Close the open side of a small toy gearbox for good, so that children can watch the gears but not reach them. 30,000 a year.

Datum: the case's rim plane, on the output axis; x across, y up, depths below the rim.

- Case: outside from x = -34 to 24 and y = -15.5 to 10.5, 2.5 mm corners, 1.6 mm walls.
- Output hub: 10 mm across, turns at (0, 0), stands 5 mm above the rim, 150 rpm, about 3 N side load. Its shoulder is 0.2 mm deep, and its toothed wheel, 16.6 mm across, 0.7 mm.
- Two fixed 1.5 mm gear pins, 0.8 mm above the rim, at (-17.0, -1.3) and (-8.9, -5.1). They are stock ISO 2338 pins, 14 mm long, whose length varies by ± 0.5 mm, all of it at the lid's end. The gears on them end 2.7 and 0.2 mm deep, and must not climb.
- Motor at (-22.8, -8.2): front face 9 mm deep, shaft end 4.8 mm, pinion top 5.3 mm. Motor and pinion must stay put.

Outside, 18 mm is free.

Clear polycarbonate shows the gears, survives knocks and welds to a case of the same plastic, so no screws are needed. The plate is 2 mm thick and matches the case's outline. The weld is ultrasonic, and a flat face would give it nowhere to start: the lid is moulded with a ridge 0.5 mm wide and 0.35 mm high, all round over the middle of the case's wall, which melts until the faces meet. Four lips, 14 mm long and 1.5 mm high, locate it inside the walls with 0.1 mm to spare.

The output hub runs in a 10.2 mm bore. A 1.5 mm boss outside lengthens that bearing to 3.5 mm, so 3 N gives 3 / (10 × 3.5) = 0.09 MPa.

Everything else is held from the inner face:
- A 2.5 mm post over the first gear leaves it 0.2 mm of room. The second gear meets the plate itself.
- Blind holes, 1.4 mm deep in the plate, catch the two pins. Holes 0.9 mm deep would do for pins of exactly 14 mm, but the longest stand 1.3 mm above the rim and would hold the lid 0.4 mm off it. The deeper holes leave 0.6 mm of plate.
- An 8.9 mm finger, set 4.5 mm off the motor's axis, stops 0.1 mm from its face.
- A 4.4 mm stud faces the shaft's end, 0.4 mm clear, and keeps the pinion from working off.

CAD program (FreeCAD, mm):

```python
"""Motor lid. As moulded; z = 0 lies on the case's rim once the weld's ridge has melted."""

import math

import FreeCAD as App
import Part
from FreeCAD import Vector

PITCH = 10  # grid of the construction kit; here it only helps to place the case about the output axis
PLAY = 0.1  # clearance of the lips, hub bore, pin holes and motor finger
GEAR_HUB_REACH = 4.1
MITRE = 21.3  # from the middle plane of the gear that the output drives at a right angle, up to the output axis
TUMBLER_Z = 85
BEAM_Z = TUMBLER_Z + PITCH
IDLER_Z = TUMBLER_Z + PITCH / 2 + PLAY + GEAR_HUB_REACH
OUTPUT_Z = IDLER_Z + MITRE
CASE_LEFT, CASE_RIGHT = -34, 24
CASE_BOTTOM = BEAM_Z + PITCH / 2 - OUTPUT_Z
CASE_TOP = CASE_BOTTOM + 26
CASE_DEPTH, CASE_WALL, CASE_CORNER, LID = 28, 1.6, 2.5, 2
LIP, LIP_HIGH, LIP_LENGTH = 1.2, 1.5, 14  # locate the lid for welding
LID_PLAY = 0.2  # between the welded lid and the gears
WELD_RIDGE, WELD_RIDGE_HIGH = 0.5, 0.35  # starts the ultrasonic weld, and melts until the flat faces meet
FINE_MODULE = 0.5
PINION_TEETH, CLUSTER_TEETH, OUTPUT_TEETH = 9, 27, 32
GEAR_PIN = 1.5
GEAR_PIN_IN_LID = 0.8
GEAR_PIN_OVER = 0.5  # a stock pin may be this much longer than its nominal 14
GEAR_POST = 3.6
OUTPUT_WAY, SECOND_WAY, FIRST_WAY = 210, 155, 230  # direction from each gear to the one that drives it


def polar(distance, way):
    return App.Rotation(Vector(0, 0, 1), way).multVec(Vector(distance, 0, 0))


SECOND_AT = polar(FINE_MODULE * (PINION_TEETH + OUTPUT_TEETH) / 2, OUTPUT_WAY)
FIRST_AT = SECOND_AT + polar(FINE_MODULE * (PINION_TEETH + CLUSTER_TEETH) / 2, SECOND_WAY)
MOTOR_AT = FIRST_AT + polar(FINE_MODULE * (PINION_TEETH + CLUSTER_TEETH) / 2, FIRST_WAY)
FIRST_Z = 20.3
CLUSTER_HIGH = 5
OUTPUT_HUB = 10
MOTOR_LENGTH = 15
MOTOR_SHAFT_LENGTH = 4.2
MOTOR_SEAT_Z = 4
FINGER_OFFSET = 4.5
MOTOR_FACE_Z = MOTOR_SEAT_Z + MOTOR_LENGTH
CASE_MIDDLE = ((CASE_LEFT + CASE_RIGHT) / 2, (CASE_BOTTOM + CASE_TOP) / 2)
CASE_SIZE = (CASE_RIGHT - CASE_LEFT, CASE_TOP - CASE_BOTTOM)
CASE_ROOM = (CASE_SIZE[0] - 2 * CASE_WALL, CASE_SIZE[1] - 2 * CASE_WALL)


def case_outline(inset, z):
    """The case's rounded outline, moved inwards."""
    left, right = CASE_LEFT + CASE_CORNER, CASE_RIGHT - CASE_CORNER
    bottom, top = CASE_BOTTOM + CASE_CORNER, CASE_TOP - CASE_CORNER
    centres = ((right, top), (left, top), (left, bottom), (right, bottom))
    arcs = [
        Part.makeCircle(CASE_CORNER - inset, Vector(x, y, z), Vector(0, 0, 1), 90 * i, 90 * (i + 1))
        for i, (x, y) in enumerate(centres)
    ]
    edges = []
    for i, arc in enumerate(arcs):
        following = arcs[(i + 1) % 4]
        edges += [arc, Part.makeLine(arc.Vertexes[-1].Point, following.Vertexes[0].Point)]
    return Part.Wire(edges)


def make_lip(x, y, length, width):
    """A lip below the lid, centred on x and y, with 2 degrees of draft."""
    wires = []
    for z, inset in ((0, 0), (-LIP_HIGH, LIP_HIGH * math.tan(math.radians(2)))):
        dx, dy = length / 2 - inset, width / 2 - inset
        corners = [(-dx, -dy), (dx, -dy), (dx, dy), (-dx, dy), (-dx, -dy)]
        wires.append(Part.makePolygon([Vector(x + u, y + v, z) for u, v in corners]))
    return Part.makeLoft(wires, True, True)


def make_post(bottom_radius, top_radius, height, at):
    """A round post that hangs down from at."""
    return Part.makeCone(bottom_radius, top_radius, height, at - Vector(0, 0, height))


slopes = []
for way in (-1, 1):  # the weld's ridge: its outer slope, then its inner one
    inset = (CASE_WALL + way * WELD_RIDGE) / 2
    crest_inset = inset - way * WELD_RIDGE_HIGH * math.tan(math.radians(30))
    slopes.append(
        Part.makeLoft([case_outline(inset, 0), case_outline(crest_inset, -WELD_RIDGE_HIGH)], True, True)
    )
ridge = slopes[0].cut(slopes[1])

lid = Part.makeLoft([case_outline(0, 0), case_outline(LID * math.tan(math.radians(1)), LID)], True, True)

# a lip inside each wall locates it
lips = []
for side in (-1, 1):
    x = CASE_MIDDLE[0] + side * (CASE_ROOM[0] - LIP - 2 * PLAY) / 2
    y = CASE_MIDDLE[1] + side * (CASE_ROOM[1] - LIP - 2 * PLAY) / 2
    lips.append(make_lip(x, CASE_MIDDLE[1], LIP, LIP_LENGTH))
    lips.append(make_lip(CASE_RIGHT / 2, y, LIP_LENGTH, LIP))

# keeps the first gear from climbing its pin
gear_post = make_post(
    GEAR_POST / 2, GEAR_POST / 2 + 0.05, CASE_DEPTH - FIRST_Z - CLUSTER_HIGH - LID_PLAY, FIRST_AT
)
# keeps the motor in its cradle
finger = make_post(1.1, 1.25, CASE_DEPTH - MOTOR_FACE_Z - PLAY, MOTOR_AT - Vector(FINGER_OFFSET, 0, 0))
# keeps the pinion on the shaft
pinion_stop = make_post(1.2, 1.3, CASE_DEPTH - MOTOR_FACE_Z - MOTOR_SHAFT_LENGTH - 0.4, MOTOR_AT)

hub = Part.makeCone(OUTPUT_HUB / 2 + 1.6, OUTPUT_HUB / 2 + 1.5, 1.5, Vector(0, 0, LID))
part = lid.multiFuse([ridge, *lips, gear_post, finger, pinion_stop, hub]).removeSplitter()

part = part.cut(Part.makeCone(OUTPUT_HUB / 2 + PLAY, OUTPUT_HUB / 2 + PLAY + 0.07, 2 * LID))
for at in (FIRST_AT, SECOND_AT):
    hole_end = at + Vector(0, 0, GEAR_PIN_IN_LID + GEAR_PIN_OVER + PLAY)
    part = part.cut(make_post(GEAR_PIN / 2 + 0.09, GEAR_PIN / 2 + 0.02, 2 * LID, hole_end))

result = part.removeSplitter()
Part.show(result)
```
